- Where the front and rear halves of a robot's plastic skirt meet on its right side, this part backs the joint. It hides the gap and keeps the edges level with each other.
- The skirt is ABS, formed from 7 mm sheet: its wall is 4.25 mm on average and about 3.1 mm at the hem. The gap is 0.16 mm, in the plane y = 0.
- Half width of the skirt's outside at the joint, by height above the floor: 252 mm at 145, 223 at 400, 189 at 560, 154 at 700, 102 at 900.
- The joint runs from 25 to 971 mm high.
- The front half stays on. The rear half is pulled straight back for service, and must come free and go back without tools at this joint.
- Loads: a hand or chair pushing on the skirt.
- 200 a year.

It only has to bridge the joint, so it is a plain band 30 mm wide, 15 mm behind each half. I bond it to the front half alone. The rear half then slides over the free 15 mm, which keeps it from being pushed in past the front half. The strip alone can't hold it the other way: when a hand or chair pushes the front half in, the strip goes with it, and the rear edge would stand proud by as much. So I ask the rear half's designer for four ABS clips, 60 mm long and 2 mm thick, bonded inside that half just behind the strip at about 130, 300, 520 and 740 mm high; the lowest is there because chairs also push near the hem. Their tongues run 10 mm straight forward, 0.5 mm inside the strip's rear edge, so that the half still pulls straight off. At a clip, the rear edge can then stand proud by that 0.5 mm and by what the strip's free 15 mm bends. With 50 N on one clip, 60 mm of strip (40 mm⁴, ABS at 2200 N/mm²) bends 50 × 15³ / (3 × 2200 × 40) = 0.6 mm, so it is about 1.1 mm in all. Between clips the front edge gives somewhat more.

The skirt flares from the waist to the hem and is also rounded across the joint, so a flat strip would spring away from the wall. I form it in ABS to the skirt's inner surface, with 0.25 mm left for glue on one side and for sliding on the other. That is the gap at the joint and at the strip's edges; midway it narrows to about 0.1 mm, as each half leans in by 2.5° from the joint. The program takes an even wall of 4.25 mm. Toward the hem the wall is up to 1.15 mm thinner, and the strip as drawn would stand up to 1.4 mm off it. Elsewhere the wall must be thicker than its average, and where that is by more than 0.1 mm, the strip as drawn would run into it. So I press it to the front half over 0.25 mm shims, at its front edge and at the joint, while the glue sets. It bends that far easily over its length. Whether the rear half's wall thins and thickens alike must be tried on the first pair. The same plastic as the skirt bonds well and moves with it in the heat.

Two millimetres is stiff enough once it is glued along its whole length. It runs from about 92 to 938 mm high, short of both ends of the joint.

CAD program (CadQuery, mm):

```python
"""Right seam strip."""

import math
import cadquery as cq

SKIRT_WALL = 4.25
DRAFT = 2.5  # of formed halves, at their seam
HEM_Z = 25
WAIST_Z = 972
SKIRT = [(-10, 245, 247, 247), (HEM_Z, 248, 250, 250), (80, 252, 254, 254), (145, 252, 254, 254), (250, 245, 248, 248), (400, 223, 227, 227), (560, 189, 194, 194),
         (700, 154, 159, 159), (795, 129, 133, 135), (865, 111, 113, 114), (900, 102, 102, 96), (935, 96, 92, 78), (WAIST_Z, 93, 85, 69), (1005, 92, 82, 66)]
SEAM_STRIP_W, SEAM_STRIP_T, SEAM_LEAN, SEAM_ENDS = 30, 2, 10.5, (45, 905)  # the lean is its chord's, in degrees; the ends are measured along that lean, not as heights


def even(rows, count, sizes=4):
    """Rows at even steps, on curves that pass through the given ones and never overshoot them."""
    steps = [math.dist(a[:sizes], b[:sizes]) for a, b in zip(rows, rows[1:])]
    rates = [[(v - u) / h for u, v in zip(a, b)] for a, b, h in zip(rows, rows[1:], steps)]
    slopes = [rates[0], *([2 * p * q / (p + q) if p * q > 0 else 0 for p, q in zip(a, b)] for a, b in zip(rates, rates[1:])), rates[-1]]
    out = []
    for i in range(count):
        s, k = i * sum(steps) / (count - 1), 0
        while k < len(steps) - 1 and s > steps[k]:
            s, k = s - steps[k], k + 1
        t, h = s / steps[k], steps[k]
        out.append([(1 + 2 * t) * (1 - t) ** 2 * a + t * (1 - t) ** 2 * h * p + t * t * (3 - 2 * t) * b + t * t * (t - 1) * h * q
                    for a, b, p, q in zip(rows[k], rows[k + 1], slopes[k], slopes[k + 1])])
    return out


def slab(x=(-500, 500), y=(-500, 500), z=(-100, 1600)):
    return cq.Workplane("XY", origin=(x[0], y[0], z[0])).box(x[1] - x[0], y[1] - y[0], z[1] - z[0], centered=False)


def seam_skin(wall, wide):
    """A band along the skirt's left seam, a wall inside the skin, that follows the flanks to both sides."""
    rows, grid = even(SKIRT, 40), []
    for k, (z, half, front, rear) in enumerate(rows):
        before, after = rows[max(k - 1, 0)], rows[min(k + 1, len(rows) - 1)]
        x, edge = half - wall * math.hypot(1, (after[1] - before[1]) / (after[0] - before[0])), SEAM_STRIP_W / 2
        ahead, behind = (edge * math.tan(math.radians(DRAFT)) + half * (1 - math.sqrt(1 - (edge / (d - wall)) ** 2)) for d in (front, rear))
        flank = [cq.Vector(x - (ahead if y < 0 else behind) * (y / edge) ** 2 - 0.25, y, z) for y in (-wide, -wide / 2, 0, wide / 2, wide)]
        corners = [flank[-1], cq.Vector(50, wide + 0.1 * (flank[-1].x - 50), z), cq.Vector(50, -wide - 0.1 * (flank[0].x - 50), z), flank[0]]
        grid.append(cq.Wire.assembleEdges([cq.Edge.makeSpline(flank), *(cq.Edge.makeLine(p, q) for p, q in zip(corners, corners[1:]))]))
    return cq.Workplane(obj=cq.Solid.makeLoft(grid))


def make_left_seam_strip():
    """Laps the seam between the skirt's halves from inside"""
    return (
        seam_skin(SKIRT_WALL, SEAM_STRIP_W / 2 + 3)
        .intersect(slab(y=(-SEAM_STRIP_W / 2, SEAM_STRIP_W / 2), z=SEAM_ENDS).rotate((0, 0, 0), (0, 1, 0), -SEAM_LEAN))
        .cut(seam_skin(SKIRT_WALL + SEAM_STRIP_T, SEAM_STRIP_W / 2 + 5))
        .cut(slab(x=(0, 70)))
    )


result = make_left_seam_strip().mirror("YZ")
```
